This is the part of the crutch that the hand holds. It covers a rigid core which points forward from an upright 22.2 mm tube. Distances are forward from the tube's axis, heights from the core's axis.

- From 22 to 113 mm the core is round, 20 mm across, with four shallow glue grooves.
- Behind that it flares into an oval saddle: at 14 mm it is 24 mm wide, 15.5 mm up and 22 mm down; at 11 mm it is 26 mm wide, 17 mm up and 25 mm down.
- Ears 29 mm over their faces run back from the saddle past the tube's axis.

The palm bears up to 1,110 N at about 50 mm, and its surface there should be 17.5 mm up. The grip must feel soft, suit either hand, never turn, and stay on under a 565 N pull. Rain, sweat and sun are normal. 60,000 a year are needed.

Softness and weather point to EPDM rubber, moulded in two halves that part along the outline, over a core pin.

The bore is 19 mm, 1 mm under the core, so the rubber grips as well as being glued. A 2 mm vent through the end lets the air out while it is pushed on. At the root, a pocket follows the saddle and ears. Because the saddle is oval, the grip can't turn, even if the glue fails. A round relief, 0.1 mm clear all round, fits the main tube.

Outside, the body is about 29 to 31 mm wide, with its top 17.5 mm above the axis where the palm bears. The underside rises and falls by 1.5 to 4.5 mm to make finger recesses. Both sides are alike, so it suits either hand.

The grip swells at the root and again at the front, to 33 mm wide, which keeps the hand from sliding off. The front face is slightly hollow and its edge is rounded to 1.5 mm.

The part in CadQuery (millimetres):

```python
"""Grip."""

import math
import cadquery as cq

MAIN_D = 22.2
CORE_D = 20
CORE_END = 113
FLARE_X = 22
CAST_DRAFT = 3
CAST_LEAN = math.tan(math.radians(CAST_DRAFT))
ROOT_ROWS = [(4.5, 17, -25, 29), (11, 17, -25, 26), (14, 15.5, -22, 24), (FLARE_X, CORE_D / 2, -CORE_D / 2, CORE_D)]  # the core's saddle: x, top, bottom, width
EAR_R, EAR_SPAN, EAR_L, EAR_ANGLE = 7.5, 29, 6, -35  # the ears that straddle the main tube and run down into the saddle
CROSS_Z = 4
GRIP_FIT = 1  # the bore is this much under the core
VENT_D = 2  # lets the air out as the grip goes on
GRIP_END, GRIP_END_Z, GRIP_END_R = 119.5, 3.5, 65  # hollow end face
GRIP_ROWS = [  # x, top, bottom, width
    (5.5, 20.5, -25, 37), (8, 21.5, -27, 37), (10.5, 22.5, -27.5, 36), (13, 23.5, -25.5, 34.5), (16, 19.5, -21.5, 32),
    (19, 16, -18.5, 30), (22, 15.5, -17, 29), (27, 15.5, -16.5, 29), (33, 16, -18, 29.5), (40, 17, -19.5, 30),
    (47, 17.5, -18.5, 30.5), (54, 17.5, -16.5, 31), (61, 18, -18, 31), (67, 18, -19, 31), (73, 18, -18, 31),
    (79, 18, -17, 31), (85, 18, -17.5, 30.5), (90, 17.5, -18.5, 30), (95, 17, -17, 29.5), (101, 16.5, -15, 29),
    (107, 16.5, -14, 28.5), (111, 16.5, -15, 29), (114, 18.5, -16, 30), (117, 21.5, -17.5, 32), (120, 22.5, -19, 33),
    (124, 22, -19.5, 33)]


def ovals(rows, ruled=False):
    """A body along x through upright ellipses."""
    wires = [
        cq.Workplane("YZ", origin=(x, 0, (top + bottom) / 2))
        .ellipse((top - bottom) / 2, width / 2, rotation_angle=90)
        .val()
        for x, top, bottom, width in rows
    ]
    return cq.Workplane(obj=cq.Solid.makeLoft(wires, ruled))


def core_root():
    """The flared saddle and its ears, before they are hollowed."""
    rear = (  # draft on its rear face
        cq.Workplane("XY", origin=(ROOT_ROWS[0][0], 0, 0))
        .polyline([(0, 0), (CORE_D * CAST_LEAN, CORE_D), (-CORE_D, CORE_D), (-CORE_D, -CORE_D), (CORE_D * CAST_LEAN, -CORE_D)])
        .close()
        .extrude(2 * CORE_D, both=True)
    )
    ear = (
        cq.Workplane("XZ", origin=(0, -EAR_SPAN / 2, CROSS_Z))
        .transformed(rotate=(0, 0, EAR_ANGLE))
        .center(EAR_L / 2, 0)
        .slot2D(EAR_L + 2 * EAR_R, 2 * EAR_R)
        .extrude(-EAR_SPAN / 2, taper=-CAST_DRAFT)
    )
    return ovals(ROOT_ROWS, ruled=True).cut(rear).union(ear).union(ear.mirror("XZ"))


def grip_hollow():
    """The bore for the core, its vent, and the room for the saddle and the main tube."""
    bore = cq.Workplane("YZ").circle((CORE_D - GRIP_FIT) / 2).extrude(CORE_END)
    vent = cq.Workplane("YZ").circle(VENT_D / 2).extrude(GRIP_END + VENT_D)
    main_tube = cq.Workplane("XY").circle(MAIN_D / 2 + 0.1).extrude(2 * CORE_D, both=True)
    return bore.union(vent).union(core_root()).union(main_tube)


end_hollow = (
    cq.Workplane("XZ")
    .center(GRIP_END + GRIP_END_R, GRIP_END_Z)
    .circle(GRIP_END_R)
    .extrude(CORE_D, both=True)
)
grip = ovals(GRIP_ROWS).cut(end_hollow)
grip = grip.faces(">X").edges().fillet(1.5)
grip = grip.cut(grip_hollow())

result = grip
```
